Rain must stay out of the drone's speed controllers. Each sits in a metal box whose lid carries the motor, so the lid has to seat metal to metal. The gasket lies in a groove in the lid's underside, 2 mm wide and 1.4 mm deep, and seals on the box's flat rim.

From the rotor's axis, the groove's centreline is a closed loop from x = -86.2 to 36.2 mm, at y = ±26.2. It steps in to y = ±17.7 to pass inside the screws: from the inner end to x = -59.7, and over 8.6 mm centred at x = -34 and x = 12. Its corners have radii of 5.4 mm where the loop bulges outward and 3.0 mm round the screws.

The lid may be opened for repair, and the gasket should stay with it. Range -10 to 40 °C, with heat from the controller. 240 a year.

Because the lid seats on metal, the groove alone sets the squeeze. A 2 mm thick gasket in 1.4 mm of depth is pressed by 30%, whatever the screws' torque. That suits soft closed-cell EPDM foam, which seals at a light pressure and won't hold the lid off its seat.

I make it 1.8 mm wide in the 2 mm groove, so it goes in without stretching and has 0.1 mm on each side to spread into. It follows the groove's centreline exactly, with every step round the screws.

A cord would have to be bent round these tight corners and joined at its ends. Laser-cutting from sheet gives a closed loop with the corners in it, and needs no die. The sheet is self-adhesive, which keeps the thin loop in the lid while it is turned over and lowered, and again when the box is opened.

The model, in FreeCAD:

```python
"""Lid gasket."""

import math
import FreeCAD as App
import Part
from FreeCAD import Vector

POD_SCREWS = [(x, y) for x in (-34, 12) for y in (-22, 22)]  # from below, through the box into the lid
CASE_FROM = -88
CASE_TO = 38
CASE_W = 56
CASE_WALL = 3
HOOD_SCREWS = [(-64, y) for y in (-22, 22)]
CASE_BOSS_Y, CASE_BOSS_W = 16.5, 11
GASKET_T = 2
GASKET_W = 1.8
GASKET_AT = 1.2


def outline(*corners):
    """A face through corners (x, y), each rounded by its third number if it has one."""
    runs = []
    for before, corner, after in zip(corners[-1:] + corners[:-1], corners, corners[1:] + corners[:1]):
        here = Vector(corner[0], corner[1], 0)
        if len(corner) == 2:
            runs.append([here])
            continue
        a = (Vector(before[0], before[1], 0) - here).normalize()
        b = (Vector(after[0], after[1], 0) - here).normalize()
        half, r = math.acos(a.dot(b)) / 2, corner[2]
        middle = (a + b).normalize()
        runs.append([here + a * (r / math.tan(half)), here + middle * (r / math.sin(half) - r), here + b * (r / math.tan(half))])
    edges = []
    for run, following in zip(runs, runs[1:] + runs[:1]):
        if len(run) == 3:
            edges.append(Part.Arc(*run).toShape())
        edges.append(Part.LineSegment(run[-1], following[0]).toShape())
    return Part.Face(Part.Wire(edges))


def pocket_plan(grow=0):
    """The case's pocket, which passes inside all the screws; grown, it is the line of the lid's gasket."""
    wall, boss, reach = CASE_W / 2 - CASE_WALL + grow, CASE_BOSS_Y + grow, CASE_BOSS_W / 2 - grow
    bay, nose, ledge = 4.2 + grow, 4.2 - grow, HOOD_SCREWS[0][0] + reach
    half = [(CASE_FROM + CASE_WALL - grow, boss, bay), (ledge, boss, nose), (ledge, wall, bay)]
    for x in sorted({x for x, _ in POD_SCREWS}):
        half += [(x - reach, wall, bay), (x - reach, boss, nose), (x + reach, boss, nose), (x + reach, wall, bay)]
    half.append((CASE_TO - CASE_WALL + grow, wall, bay))
    return outline(*half, *[(x, -y, r) for x, y, r in reversed(half)])


def gasket_band(width):
    return pocket_plan(GASKET_AT + width / 2).cut(pocket_plan(GASKET_AT - width / 2))


def make_lid_gasket():
    """It sticks in the lid's groove, and the lid is drawn down metal to metal."""
    return gasket_band(GASKET_W).extrude(Vector(0, 0, GASKET_T))


result = make_lid_gasket()
Part.show(result)
```
